Lower half of the case of a small in-line remote for a lamp. Datum: centre of the seam plane, z up.

- Upper half: 74 x 22 mm, 5 mm corner radii. Its seam has a rebate 72.2 x 20.2 mm, 1.1 mm deep.
- The upper half also has two bosses with 1.7 mm pilot holes at (−25, −5.6) and (25, 5.6) mm, which end at z = −0.9 mm.
- Screws: two 2.2 x 6.5 mm tapping screws, with pan heads 4.2 mm in diameter and 1.8 mm high.
- Circuit board: 64 x 17 x 1 mm, underside at z = −1.9 mm, clamped under those bosses. Solder joints stand up to 1.5 mm below it.
- Four keys press on the board at x = ±5 and ±15 mm, with up to 10 N each.
- Cable grommets with a 4.5 mm neck sit on the seam's centre line in both end walls, which are 1.8 mm thick.
- The remote lies on a table or in the hand; nothing may scratch.
- Volume: 100,000 a year.

Finger force is the main load, so a rib 1.1 mm thick stands under each key and carries the board straight down to the case. Two cups, 8 mm in diameter, support it at the screws. The floor is 1.8 mm below the board, which clears the solder joints.

The screws enter from below. Their heads are sunk 2.5 mm into the cups, so they cannot scratch the table.

A lip 1 mm high fits the upper half's rebate with 0.1 to 0.15 mm of play on each side. It aligns the halves and is interrupted at the grommets. Each end wall has half of a 4.2 mm hole, which squeezes the 4.5 mm neck when the case closes.

The part is a dish 5.5 mm deep in ABS with 1.8 mm walls and rounded lower edges. It comes from a two-plate injection mould without slides, since all features point up or down.

CAD program (FreeCAD, mm):

```python
"""Remote bottom."""

import math

import FreeCAD as App
import Part
from FreeCAD import Vector

WALL, RIB = 1.8, 1.1
DRAFT = 1
CLEAR_D = 2.5
SINK_D = 4.8
CUP_D = 8
PLAY = 0.2
LIP = 1
REMOTE_L, REMOTE_W, REMOTE_H, REMOTE_R, REMOTE_EDGE = 74, 22, 11, 5, 2.5
CONTROL_Z = 3.6
REMOTE_SCREWS = ((-25, -5.6), (25, 5.6))
KEYS = 4
KEY_PITCH = 10
REMOTE_SINK = 2.5
RELIEF_NECK = 4.5
RELIEF_HOLE = RELIEF_NECK - 0.3  # the housings squeeze the neck

UP = Vector(0, 0, 1)


def rounded(length, width, radius, z=0):
    x, y = length / 2, width / 2
    cx, cy = x - radius, y - radius
    return Part.Wire([
        Part.makeLine(Vector(-cx, -y, z), Vector(cx, -y, z)),
        Part.makeCircle(radius, Vector(cx, -cy, z), UP, 270, 360),
        Part.makeLine(Vector(x, -cy, z), Vector(x, cy, z)),
        Part.makeCircle(radius, Vector(cx, cy, z), UP, 0, 90),
        Part.makeLine(Vector(cx, y, z), Vector(-cx, y, z)),
        Part.makeCircle(radius, Vector(-cx, cy, z), UP, 90, 180),
        Part.makeLine(Vector(-x, cy, z), Vector(-x, -cy, z)),
        Part.makeCircle(radius, Vector(-cx, -cy, z), UP, 180, 270),
    ])


def case_block(inset):
    """Half of the remote's outside, or of the room in it, standing on its seam at z = 0."""
    length, width, radius = REMOTE_L - 2 * inset, REMOTE_W - 2 * inset, REMOTE_R - inset
    height = REMOTE_H / 2 - inset
    draw = height * math.tan(math.radians(DRAFT))
    seam = rounded(length, width, radius)
    end = rounded(length - 2 * draw, width - 2 * draw, radius - draw, height)
    block = Part.makeLoft([seam, end], True, True)
    top = max(block.Faces, key=lambda face: face.CenterOfMass.z)
    return block.makeFillet(REMOTE_EDGE - inset, top.Edges)


def pegs(diameter, z, height):
    return [Part.makeCylinder(diameter / 2, height, Vector(x, y, z)) for x, y in REMOTE_SCREWS]


dish = case_block(0).cut(case_block(WALL)).rotated(Vector(0, 0, 0), Vector(1, 0, 0), 180)
board, floor = CONTROL_Z - REMOTE_H / 2, WALL - REMOTE_H / 2

# locating lip
lip_outside = Part.Face(
    rounded(REMOTE_L - WALL - 0.3, REMOTE_W - WALL - PLAY, REMOTE_R - WALL / 2)
).extrude(Vector(0, 0, LIP))
lip_inside = Part.Face(
    rounded(REMOTE_L - 2 * WALL, REMOTE_W - 2 * WALL, REMOTE_R - WALL)
).extrude(Vector(0, 0, LIP))
lip_gap = Part.makeBox(REMOTE_L, RELIEF_HOLE, LIP, Vector(-REMOTE_L / 2, -RELIEF_HOLE / 2, 0))
lip = lip_outside.cut(lip_inside).cut(lip_gap)
relief = Part.makeCylinder(RELIEF_HOLE / 2, REMOTE_L, Vector(-REMOTE_L / 2, 0, 0), Vector(1, 0, 0))

# screw cups, and ribs under the keys
cups = pegs(CUP_D, floor - 0.5, board - floor + 0.5)
ribs = [
    Part.makeBox(
        RIB,
        REMOTE_W - WALL,
        board - floor + 0.5,
        Vector((i - (KEYS - 1) / 2) * KEY_PITCH - RIB / 2, -(REMOTE_W - WALL) / 2, floor - 0.5),
    )
    for i in range(KEYS)
]

sinks = pegs(SINK_D, -REMOTE_H / 2, REMOTE_SINK)
holes = pegs(CLEAR_D, -REMOTE_H / 2, CONTROL_Z)

result = dish.fuse(lip).cut(relief).multiFuse(cups + ribs).removeSplitter()
for tool in sinks + holes:
    result = result.cut(tool)
result = result.removeSplitter()
Part.show(result)
```
